A spectrometer without usable fixing holes rides on a tray on a field vehicle's camera boom. Something has to hold it down.

- Spectrometer: 110 mm wide, 44 mm high and 175 mm long, 0.72 kg. Sockets are on its two end faces, which must stay free.
- Tray: flat, 164 mm across, with M4 threads 71 mm to each side of the middle. At its outer ends it is only 30 mm wide.
- A 3 mm rubber pad lies on top of the instrument, to be squeezed by about 0.5 mm.
- Jolts of 0.5 g in any direction.
- The instrument goes back for calibration, so it must come off with two screws.
- Outdoor use; two a year.

Half a g on 0.72 kg is under 4 N, so the task is to hold steadily, not strongly. I fold a hat-shaped strap from 2 mm 5052 sheet, laser-cut to a strip 30 mm wide like the tray's ends. It crosses the middle of the case and leaves both end faces free.

The height does the clamping. Inside, the strap is 46.5 mm high: 44 for the instrument and 2.5 for the pad. When its feet are screwed flat on the tray the pad is squeezed by up to 0.5 mm, whatever the torque on the screws; in the middle it is less, because the strap bows a little.

The legs stand 112 mm apart inside, 1 mm clear of the case on each side. The feet reach out to the tray's edge at ±82 mm, with 4.5 mm holes at ±71. They are folded first, while the strip is still open.

The part in FreeCAD (millimetres):

```python
"""Strap. A hat that draws the spectrometer down onto its tray."""

import FreeCAD as App
import Part
from FreeCAD import Vector

SIDES = (-1, 1)
CLEAR = {3: 3.4, 4: 4.5, 5: 5.5, 6: 6.6, 8: 9, 10: 11}

SHEET = 2
BEND_R = 2
SPECTROMETER = (110, 175, 44)
TRAY = (164, 110, 4)
STRAP_W = 30
STRAP_SCREW_X = 71
PAD_T, PAD_SQUEEZE = 3, 0.5
STRAP_H = SPECTROMETER[2] + PAD_T - PAD_SQUEEZE  # inside


def round_corners(shape, corners, r):
    """Fillet the edges that run across the strap at these (x, z) corners, on both sides."""
    mids = [Vector(s * x, 0, z) for x, z in corners for s in SIDES]
    edges = [e for e in shape.Edges if any(e.CenterOfMass.distanceToPoint(m) < 1e-4 for m in mids)]
    return shape.makeFillet(r, edges)


inner, bend = SPECTROMETER[0] / 2 + 1, BEND_R + SHEET
top = STRAP_H + SHEET
outer = inner + SHEET
end = TRAY[0] / 2

half = [(outer, top), (outer, SHEET), (end, SHEET), (end, 0), (inner, 0), (inner, STRAP_H)]
points = [Vector(x, -STRAP_W / 2, z) for x, z in half]
points += [Vector(-x, -STRAP_W / 2, z) for x, z in reversed(half)]
profile = Part.Face(Part.makePolygon(points + points[:1]))
strap = profile.extrude(Vector(0, STRAP_W, 0))

strap = round_corners(strap, [(inner, STRAP_H), (outer, SHEET)], BEND_R)
strap = round_corners(strap, [(outer, top), (inner, 0)], bend)

for s in SIDES:
    strap = strap.cut(Part.makeCylinder(CLEAR[4] / 2, SHEET, Vector(s * STRAP_SCREW_X, 0, 0)))

result = strap
Part.show(result)
```
